A small air cylinder hangs from this bracket by its front face, above a machine plate. Distances run forward from that face and up from the plate.

- The cylinder's face is 25 x 25 mm, its axis 23 mm up. Four M4 screws hold it, on a 15.5 mm square about the axis.
- A 5.95 mm rod passes through on the axis. Its lock nut comes back to 5 mm from the face.
- Two M4 bolts hold the bracket to the plate, 9 mm forward and 15 mm apart across the axis.
- A 14 mm joint runs along the axis from 9 mm forward; keep below it.
- Steady loads on the axis: 113 N backward or 85 N forward. A hand may add 50 N downward, 47 mm behind the face.
- End blows reach an estimated 490 N on the axis for an instant.
- Damp storage. 4,000 a year.

The load tries to open or close an angle between plate and cylinder, so one bent strip does the job. I cut it from S235 by laser, bend it and zinc plate it.

Hand and push together give 50 × 52.4 + 113 × 21.5 = 5,050 N mm where the foot meets the bend. At 25 mm wide and 3 mm thick that is 135 MPa, against a yield of 235 MPa. In 2 mm sheet it would be about 300 MPa. If a whole 490 N blow arrived, the bend would see 490 × 21.5 / 37.5 = 281 MPa, so the short blow needs a test.

The inside radius is 2.4 mm. That leaves only 1.4 mm between the bend and the foot holes, which would distort if cut first, so the holes are drilled afterwards in a jig. Bolt holes are 4.5 mm. The rod's hole is 8.5 mm, which keeps the rod from touching. The outer corners are clipped and bevelled for hands.

The model, in CadQuery:

```python
"""Foot bracket. Origin: under the face that bears on the body; the foot points to -x."""

import cadquery as cq

LEAD_IN = 0.3  # chamfer of mouths and ends
BODY_W = 25
MOUNT_PITCH = 15.5
SHEET = 3
AXIS_H = 23
BRACKET_H = AXIS_H + BODY_W / 2
BEND_R = 0.8 * SHEET  # the least that S235 bears, for an almost sharp inside corner
FOOT_L = 15
FOOT_HOLE_AT, FOOT_HOLE_PITCH = 9, 15  # under the screws' heads: bolt the foot from below, or down before the cylinder goes on
CLEAR_M4 = 4.5  # ISO 273 medium
ROD_HOLE_D = 8.5
TOP_CLIP, TOE_CLIP, CLIP_BEVEL = 2, 2.5, 0.8
SHEET_EDGE = 0.3  # broken in the tumbler


def clip_bevels():
    """The planes of the bevels on the bracket's clipped corners: the two at the top, and the two at the toe."""
    top, toe = [], []
    for side in (-1, 1):
        for bevels, middle, face, clip in (
                (top, (-SHEET, side * (BODY_W - TOP_CLIP) / 2, BRACKET_H - TOP_CLIP / 2), cq.Vector(-1, 0, 0), cq.Vector(0, side, 1).normalized()),
                (toe, (TOE_CLIP / 2 - FOOT_L, side * (BODY_W - TOE_CLIP) / 2, SHEET), cq.Vector(0, 0, 1), cq.Vector(-1, side, 0).normalized())):
            origin = cq.Vector(*middle) - (face + clip) * (CLIP_BEVEL / 2)
            bevels.append(cq.Plane(origin, xDir=face.cross(clip), normal=face + clip))
    return top, toe


top_bevels, toe_bevels = clip_bevels()
bracket = (
    cq.Workplane("XZ")
    .moveTo(0, BRACKET_H)
    .lineTo(-SHEET, BRACKET_H)
    .lineTo(-SHEET, SHEET + BEND_R)
    .tangentArcPoint((-SHEET - BEND_R, SHEET), relative=False)
    .lineTo(-FOOT_L, SHEET)
    .lineTo(-FOOT_L, 0)
    .lineTo(-SHEET - BEND_R, 0)
    .tangentArcPoint((0, SHEET + BEND_R), relative=False)
    .close()
    .extrude(BODY_W / 2, both=True)
    .edges("|X and >Z").chamfer(TOP_CLIP)
    .edges("|Z and <X").chamfer(TOE_CLIP)
)

# the cut outlines of both sides of the sheet, without the bend lines and the edges through the sheet
bracket = (
    bracket.edges()
    .filter(lambda e: all(abs(e.Length() - length) > 1e-3 for length in (SHEET, BODY_W)))
    .chamfer(SHEET_EDGE)
)
for plane in top_bevels + toe_bevels:
    bracket = bracket.cut(
        cq.Workplane(plane).box(3 * TOE_CLIP, 2 * CLIP_BEVEL, CLIP_BEVEL, centered=(True, True, False))
    )

mount_face = cq.Workplane(cq.Plane((-SHEET, 0, AXIS_H), xDir=(0, 1, 0), normal=(-1, 0, 0)))
foot_face = cq.Workplane("XY", origin=(-FOOT_HOLE_AT, 0, SHEET))
bracket = (
    bracket.copyWorkplane(mount_face)
    .pushPoints([(0, 0)])
    .cskHole(ROD_HOLE_D, ROD_HOLE_D + 2 * LEAD_IN, 90)
    .copyWorkplane(mount_face)
    .rarray(MOUNT_PITCH, MOUNT_PITCH, 2, 2)
    .cskHole(CLEAR_M4, CLEAR_M4 + 2 * LEAD_IN, 90)
    .copyWorkplane(foot_face)
    .pushPoints([(0, -FOOT_HOLE_PITCH / 2), (0, FOOT_HOLE_PITCH / 2)])
    .cskHole(CLEAR_M4, CLEAR_M4 + 2 * LEAD_IN, 90)
)

result = bracket
```
